Please design the housing that carries a robot's driven wheel beside its gearmotor. Datum: the gearmotor bracket's outer face, on the axle; z outward.

- Bracket: 12.7 mm thick, with a 32 H7 bore. The gearhead's pilot fills the inner 4 mm. Four M5 threads on a 64 mm circle, 14° above and below the horizontal, front and rear.
- Coupling: 25 mm in diameter, turning on the axle from z = -3.7 to 30.3.
- Two 6004 bearings (20 x 42 x 12), at z = 33.3 to 45.3 and 51.3 to 63.3, with a spacer between their inner rings. The inner one's outer ring needs a stop; a DIN 472 circlip holds the outer one.
- Wheel hub: its web starts at z = 69.3.

Load: 300 N up at z = 72.3, from half the robot's weight. Indoors; the bearings have their own seals. 80 a year.

Wheel and gearhead must share one axis, so the housing centres in the same 32 mm bore: its pilot is 4 mm long and leaves the gearhead's pilot free. Everything is round about the axle, which makes it a turned part. 6061-T6 is ample: at the flange the 300 N give under 2 MPa.

The 42 H7 seat, its shoulder and the circlip groove are cut in one chucking, so both bearings line up. The bore steps down to 36 mm behind the inner bearing; that leaves a 3 mm shoulder for its outer ring and 5.5 mm round the coupling. At the pilot the bore is 28 mm, still 1.5 mm clear of it.

The body is 52 mm outside, with 3.75 mm of wall at the groove. It ends 1 mm short of the hub. The flange, 76 x 6 mm, takes four M5 screws. The wheel's tilting moment, 300 × 72 = 22 N m, pulls the most loaded with about 165 N.

The model, in OpenSCAD:

```openscad
// Bearing housing, about the axle: z outward, y up. z = 0 is the bracket's inner face, so z here is 12.7 more than in the brief.

$fn = 180;
eps = 0.01;

SIDES = [-1, 1];
CLEAR_M5 = 5.5;
LEAD_IN = 0.5;
PILOT_D = 32;
PILOT_L = 4;
GEAR_SHAFT_L = 20;
ANGLE_WALL = 12.7;
COUPLING_HUB = 11;
COUPLING_GAP = 12;
SHAFT_START = GEAR_SHAFT_L + COUPLING_GAP;
COLLAR_AT = SHAFT_START + COUPLING_HUB;
COLLAR_T = 3;
WHEEL_BEARING = [20, 42, 12, 27];
BEARING_AT = COLLAR_AT + COLLAR_T;
SPACER_L = 6;
OUTER_BEARING_AT = BEARING_AT + WHEEL_BEARING[2] + SPACER_L;
CLIP_AT = OUTER_BEARING_AT + WHEEL_BEARING[2];
CLIP_GROOVE = 44.5;
CLIP_SLOT = 1.85;
HUB_AT = CLIP_AT + SPACER_L;
HOUSING_D = 52;
HOUSING_FLANGE = 76;
HOUSING_FLANGE_T = 6;
HOUSING_PCD = 64;
HOUSING_BOLT_ANGLE = 14;
HOUSING_END = HUB_AT - 1;
HOUSING_LIP = 28;
HOUSING_RELIEF = 36;

// The section of a round piece about z, from [radius, z] points.
module housing_section() {
    start = ANGLE_WALL - PILOT_L;
    back = ANGLE_WALL + HOUSING_FLANGE_T;
    seat = WHEEL_BEARING[1] / 2;  // 42 H7
    c = LEAD_IN;
    pilot = PILOT_D / 2 - 0.015;
    rim = HOUSING_FLANGE / 2;
    body = HOUSING_D / 2;

    polygon([
        [HOUSING_LIP / 2, start], [pilot - c, start], [pilot, start + c], [pilot, ANGLE_WALL],
        [rim - c, ANGLE_WALL], [rim, ANGLE_WALL + c], [rim, back - c], [rim - c, back],
        [body, back], [body, HOUSING_END - c], [body - c, HOUSING_END],
        [seat + c, HOUSING_END], [seat, HOUSING_END - c],
        [seat, BEARING_AT], [HOUSING_RELIEF / 2, BEARING_AT],
        [HOUSING_RELIEF / 2, back], [HOUSING_LIP / 2, back]
    ]);
}

module clip_groove() {
    r = (WHEEL_BEARING[1] - 1) / 2;
    translate([r, CLIP_AT])
        square([CLIP_GROOVE / 2 - r, CLIP_SLOT]);
}

module bearing_housing() {
    difference() {
        rotate_extrude()
            difference() {
                housing_section();
                clip_groove();
            }
        for (turn = [0, 180], side = SIDES)
            rotate([0, 0, turn + side * HOUSING_BOLT_ANGLE])
                translate([HOUSING_PCD / 2, 0, ANGLE_WALL - eps])
                    cylinder(d = CLEAR_M5, h = HOUSING_FLANGE_T + 2 * eps);
    }
}

bearing_housing();
```
